- End fitting that joins a light forearm tube to a joint pin in an apple-picking linkage.
- Datum: the pin's axis.
- Pin: 11.98 mm in diameter, held without play. Its 20 mm head clamps one face of the fitting. The other face bears on a ring of 16 mm outside diameter and 2 mm thickness, beyond which the next link turns.
- Tube: 25 mm outside, square to the pin, with its end 22 mm from the pin's axis.
- Load: 35 N m bending the tube toward the pin's direction, which is the outer arm's weight at full reach, doubled for bumps.
- It moves all day at the arm's outer end, so weight counts. Dew and dust.
- Nine a year.

Nine a year justify no casting, so this is milled from 6061-T6: a block 40 mm wide and 30 mm high, round about the pin and square at the tube.

The tube is glued into a 25.1 mm socket, 33 mm deep, which leaves a film of 0.05 mm. Under 35 N m the pressure at the socket's ends is about 6 × 35 000 / (25 × 33²) = 7.7 MPa. Behind the mouth's chamfer the thinnest wall, above and below the tube, is 2.45 mm, and there the ring stress is 7.7 × 12.5 / 2.45 = 39 MPa. A lower block would save little and thin that wall quickly.

The 12 mm pin bore is reamed through the full 30 mm, and is chamfered at both faces. Alone it would miss the fit without play: round the 11.98 mm pin it leaves 0.02 mm, by which the pin could rock 0.02 / 30 = 0.0007 rad, or 0.04°, each way wherever the clamp gives. So the pin is set in this bore with retaining compound, which fills the gap. Only the 25 mm under the pin's head are coated, and the pin goes in from the head's side: what the bore wipes off stays under the head, and none reaches the joint of the next link. The compound cures slowly on bare aluminium, so the bore is degreased and gets an activator first, and the pin is tightened while the compound is wet. A medium-strength grade lets the pin be pressed out cold when the joint is worn; heat would soften the tube's glue. Between bore and socket 16 mm of solid metal remain. Both faces are flat and square to the bore, because the pin clamps them.

The part in CadQuery (millimetres):

```python
"""Forearm end."""

import cadquery as cq

LEAD = 0.5  # lead-in chamfer
SOCKET_D = 25.1
SOCKET_FLOOR = 22
SOCKET_MOUTH = 55
EYE_H = 30
EYE_W = 40
LINK_BEARING = (12, 28, 8)


def eye(width, reach, height):
    """A block that is round about z and ends square at x = reach."""
    r = width / 2
    return (
        cq.Workplane("XY")
        .moveTo(0, -r)
        .lineTo(reach, -r)
        .lineTo(reach, r)
        .lineTo(0, r)
        .threePointArc((-r, 0), (0, -r))
        .close()
        .extrude(height)
    )


part = eye(EYE_W, SOCKET_MOUTH, EYE_H)

# retaining compound fills the gap round the pin
part = part.faces(">Z").workplane(origin=(0, 0, EYE_H)).hole(LINK_BEARING[0])
part = part.faces("<Z or >Z").edges(cq.selectors.RadiusNthSelector(0)).chamfer(LEAD)

part = (
    part.faces(">X")
    .workplane(origin=(SOCKET_MOUTH, 0, EYE_H / 2))
    .hole(SOCKET_D, SOCKET_MOUTH - SOCKET_FLOOR)
)
part = part.faces(">X").edges("%CIRCLE").chamfer(LEAD)

result = part
```
